Screw heads on a white robot arm collect dirt and catch sleeves. A soft cover is wanted over one joint of the upper arm.

- The arm is 130 mm in diameter. Round it runs a groove 127.6 mm in diameter and 38 mm wide, with square sides.
- In the groove lie 24 countersunk M5 heads in one row and six in another, all 0.3 mm below its floor.
- The cover goes on after the screws are tight. It can wait on the arm beforehand.
- It must hold by itself while the arm swings, and come off by hand for service.
- It may stand out from the arm by 1 mm at most.
- People touch it; it is wiped with mild cleaner. Indoors, 5 to 40 °C.
- 1,000 a year.

A closed elastic ring needs no screws or glue, and the groove's sides keep it from creeping. Silicone takes a white colour, stays soft and stands cleaning. A plain ring presses easily in a two-part mould.

The free bore is 126.3 mm, 1.3 mm under the groove, so the ring stays stretched by 1% and grips. To pass along the 130 mm arm it stretches by only 3%, which fingers can do.

The width is 37.8 mm, 0.1 mm short of the groove at each side, so it lies down without buckling. The free outside diameter is 130 mm, which makes the wall 1.85 mm. Once stretched into the 1.2 mm groove, the band stands about 0.6 mm proud of the arm, inside the limit. Its inside is smooth, since all the heads lie below the groove's floor.

The part in FreeCAD (millimetres):

```python
"""Upper arm band."""

import FreeCAD as App
import Part
from FreeCAD import Vector

BAND, BAND_GRIP = 1.2, 1.3  # the groove's depth, and how much smaller the band's free bore is than the groove's diameter
ARM_SOCKET_D, ARM_SOCKET_DEPTH = 130, 18
COLLAR = 3
TUBE_STEP = 17


def annulus(bore, d, z0, z1):
    base = Vector(0, 0, z0)
    return Part.makeCylinder(d / 2, z1 - z0, base).cut(Part.makeCylinder(bore / 2, z1 - z0, base))


def band(d, depth, past=0):
    """A band over a socket's screws, which may run on past the socket's end."""
    return annulus(d - 2 * BAND - BAND_GRIP, d, -past + 0.1, depth - 0.1)


result = band(ARM_SOCKET_D, ARM_SOCKET_DEPTH, COLLAR + TUBE_STEP)
Part.show(result)
```
